Design the tail end of an air cylinder, on which the whole cylinder may swing. Take the rear shoulder as datum, with plus toward the barrel.

Behind it comes a clevis 16.1 to 16.5 mm wide with an 8 mm pin, square to the air port. The clevis cheeks reach 11 mm past the pin toward the shoulder, and 15 mm is free behind the pin. Some users fit a foot plate instead, with a 22.1 to 22.5 mm hole and an M22 x 1.5 nut.

The barrel's face is at +16. It has a 27.2 mm mouth 2.4 mm deep for a 24.5 x 1.5 O-ring, then an M27 x 1 thread to 9 mm deep. The piston's bumper lands at +24, and a 10 mm screw head reaches up to 6 mm further in. A G1/8 fitting with a 14 mm washer sits at +8; its stud enters 7 mm.

Proof load is 15 bar, or 736 N on the pin. Yearly need: 20,000.

The pin and the foot plate share one tail. It is threaded M22 x 1.5 and milled to 15.95 mm across flats, which leaves 0.15 mm in the tightest clevis. It is 21 mm long, with the pin hole 12 mm from the shoulder, so the cheeks clear by 1 mm. Between its countersinks the hole bears over 15.35 mm: 736 / (8 x 15.35) = 6 MPa, light for 6061-T6.

A blind hole of 12.2 mm clears the screw head and runs on to +3, so that the port's 2.5 mm drilling at +8 meets it. Its drill point stops 8.8 mm short of the pin hole.

The body is 34 mm across, so the port keeps a 0.65 mm floor above the blind hole. The M27 spigot ends at +24, and its 24.8 mm neck squeezes the O-ring by 20%.

The cover is turned from bar. Flats and port are milled, the pin hole is reamed in a jig, and the part is anodised black.

The model, in FreeCAD:

```python
"""Rear cover. The shoulder is at z = 0, with the barrel toward +z and the tail toward -z."""

from math import radians, tan
import FreeCAD as App
import Part
from FreeCAD import Vector

EDGE = 0.3  # edge break
DRILL_POINT = 140
COVER_D, COVER_L = 34, 16
MOUNT_D = 22
MOUNT_CHAMFER = 1
SPIGOT_D = 27
SPIGOT_L = 8
SPIGOT_CHAMFER = 0.7
NECK_D, NECK_L = 24.8, 2.4  # O-ring groove and thread relief
PORT_D = 9.73
PORT_CORE_D = 8.8
PORT_L, PORT_THREAD_L, FEED_D = 8.5, 7.1, 2.5  # blind and tapped as deep as its floor allows; the drilling meters the air
PORT_Z = COVER_L / 2
SEAT_R = 15.25  # a flat 15 wide along the whole cover, on which the fitting seals
CAVITY_D, CAVITY_CHAMFER = 12.2, 0.5  # air room round the screw head
TAIL_L = 21
TAIL_AF = 15.95
PIVOT_D, PIVOT_Z = 8, 12
CAVITY_L = 21

ORIGIN = Vector(0, 0, 0)
AXIS = Vector(0, 0, 1)


def point_length(d):
    """Height of the cone that a drill leaves."""
    return d / 2 / tan(radians(DRILL_POINT / 2))


def half_section(*points):
    """The face of a round piece, from (diameter, z) corners."""
    corners = [Vector(d / 2, 0, z) for d, z in points]
    return Part.Face(Part.makePolygon(corners + corners[:1]))


def flats(across, z, length):
    """What the tail's two flats, facing +y and -y, take away."""
    return Part.makeCompound([
        Part.makeBox(COVER_D, across, length, Vector(-COVER_D / 2, y, z))
        for y in (across / 2, -across * 3 / 2)
    ])


def cover_body():
    """Body, spigot and port: the shoulder is at z = 0, the port faces +x."""
    end = COVER_L + SPIGOT_L
    cover = half_section(
        (0, 0),
        (COVER_D - 2 * EDGE, 0),
        (COVER_D, EDGE),
        (COVER_D, COVER_L - EDGE),
        (COVER_D - 2 * EDGE, COVER_L),
        (NECK_D, COVER_L),
        (NECK_D, COVER_L + NECK_L),
        (SPIGOT_D, COVER_L + NECK_L),
        (SPIGOT_D, end - SPIGOT_CHAMFER),
        (SPIGOT_D - 2 * SPIGOT_CHAMFER, end),
        (0, end),
    ).revolve(ORIGIN, AXIS, 360)
    cover = cover.cut(Part.makeBox(COVER_D, COVER_D, end, Vector(SEAT_R, -COVER_D / 2, 0)))
    seat = Vector(SEAT_R, 0, PORT_Z)
    for d, depth in ((PORT_D, PORT_THREAD_L), (PORT_CORE_D, PORT_L), (FEED_D, SEAT_R)):
        cover = cover.cut(Part.makeCylinder(d / 2, depth, seat, Vector(-1, 0, 0)))
    return cover


end = COVER_L + SPIGOT_L
floor = end - CAVITY_L

tail = half_section(
    (0, -TAIL_L),
    (MOUNT_D - 2 * MOUNT_CHAMFER, -TAIL_L),
    (MOUNT_D, MOUNT_CHAMFER - TAIL_L),
    (MOUNT_D, 0),
    (0, 0),
).revolve(ORIGIN, AXIS, 360)
tail.rotate(ORIGIN, AXIS, 90)  # the seam goes with a flat
tail = tail.cut(flats(TAIL_AF, -TAIL_L, TAIL_L))
tail = tail.cut(Part.makeCylinder(PIVOT_D / 2, TAIL_AF, Vector(0, -TAIL_AF / 2, -PIVOT_Z), Vector(0, 1, 0)))
sink_r = PIVOT_D / 2 + EDGE
for side in (1, -1):
    # 90 degree countersink
    tail = tail.cut(Part.makeCone(sink_r, 0, sink_r, Vector(0, side * TAIL_AF / 2, -PIVOT_Z), Vector(0, -side, 0)))

cavity = half_section(
    (0, floor - point_length(CAVITY_D)),
    (CAVITY_D, floor),
    (CAVITY_D, end - CAVITY_CHAMFER),
    (CAVITY_D + 2 * CAVITY_CHAMFER, end),
    (0, end),
).revolve(ORIGIN, AXIS, 360)

result = cover_body().fuse(tail).cut(cavity)
Part.show(result)
```
